A decorative luggage rack on a wooden display truck has a rail along each side. Take the rack's front end and the roof's lower edge as datums. The rail stands in a roof groove 4.5 mm wide, whose floor is 3 mm up and whose edges are 4.4 mm up outside and 5.1 mm inside; the groove runs back to the roof's tail at 120 mm. Two cross rails, 4 mm thick and reaching 17 mm up at their ends, meet it at 36 to 40 mm and 112 to 116 mm. Each has a square-edged tenon 5 mm high and 4 mm long, centred 10.5 mm up. A 50 N knock may push the top edge inward, 64 mm from the front. The finest cutter is 2 mm. Kept indoors; 1,000 a year.

Four-millimetre plywood suits the groove and resists splitting at the mortises. The rail is 120 mm long and 14 mm high, so its top is level with the ends of the cross rails, and the upper corners are rounded to 4 mm.

The mortises are 4.4 x 5.4 mm and go right through. A router leaves round corners that would stop a square tenon, so each corner is relieved with a 1.1 mm radius. The rail runs on past the rear cross rail, which closes that mortise with more than 3 mm of wood.

The groove is only 1.4 to 2.1 mm deep and places the rail's foot; the cross rails hold the rail upright. Their middles are 76 mm apart, and the knock falls 26 mm from the front one. With no help from the groove, 50 x 26 x 50 / 76 is about 860 Nmm, and on a section of 14 x 4² / 6 = 37 mm³ that is about 23 MPa. The face grain must run along the rail, where birch plywood bears over 40 MPa. The piece is the same from both faces, so it fits left and right.

The part in CadQuery (millimetres):

```python
"""Side rail. The origin is at the eaves (the roof's lower edge), 134 mm ahead of the rack's front end; +x runs back and +y up."""

import cadquery as cq

LENGTH = 254
PANEL = 4
FIT = 0.4
FINE_R = 1.1  # radius of the reliefs in the mortises' corners, just over the finest cutter's
RELIEF = 0.7  # a corner that takes a square edge is relieved by a FINE_R round, this far from both faces
END_SETBACK = 4  # from the rear cross rail's back to the roof's tail
RACK_Y = 134
RAIL_END_R = 4
RAIL_TOP = 17
RAIL_SEAT = 3  # floor of the side rails' grooves above the eaves
CROSS_RAIL_Y = (170, LENGTH - END_SETBACK - PANEL)  # the side rails run on past the rear one to close its mortises
TENON_H, TENON_Z = 5, 10.5  # height, and middle above the eaves

width, height = PANEL + FIT, TENON_H + FIT
centres = [(y + PANEL / 2, TENON_Z) for y in CROSS_RAIL_Y]

mortises = (
    cq.Workplane("XY")
    .pushPoints(centres)
    .rect(width, height)
    .extrude(PANEL, both=True)
)
reliefs = (
    cq.Workplane("XY")
    .pushPoints(centres)
    .rect(width - 2 * RELIEF, height - 2 * RELIEF, forConstruction=True)
    .vertices()
    .circle(FINE_R)
    .extrude(PANEL, both=True)
)

rail = (
    cq.Workplane("XY", origin=(RACK_Y, RAIL_SEAT, 0))
    .box(LENGTH - RACK_Y, RAIL_TOP - RAIL_SEAT, PANEL, centered=(False, False, True))
    .edges("|Z")
    .edges(">Y")
    .fillet(RAIL_END_R)
    .cut(mortises)
    .cut(reliefs)
)

result = rail
```
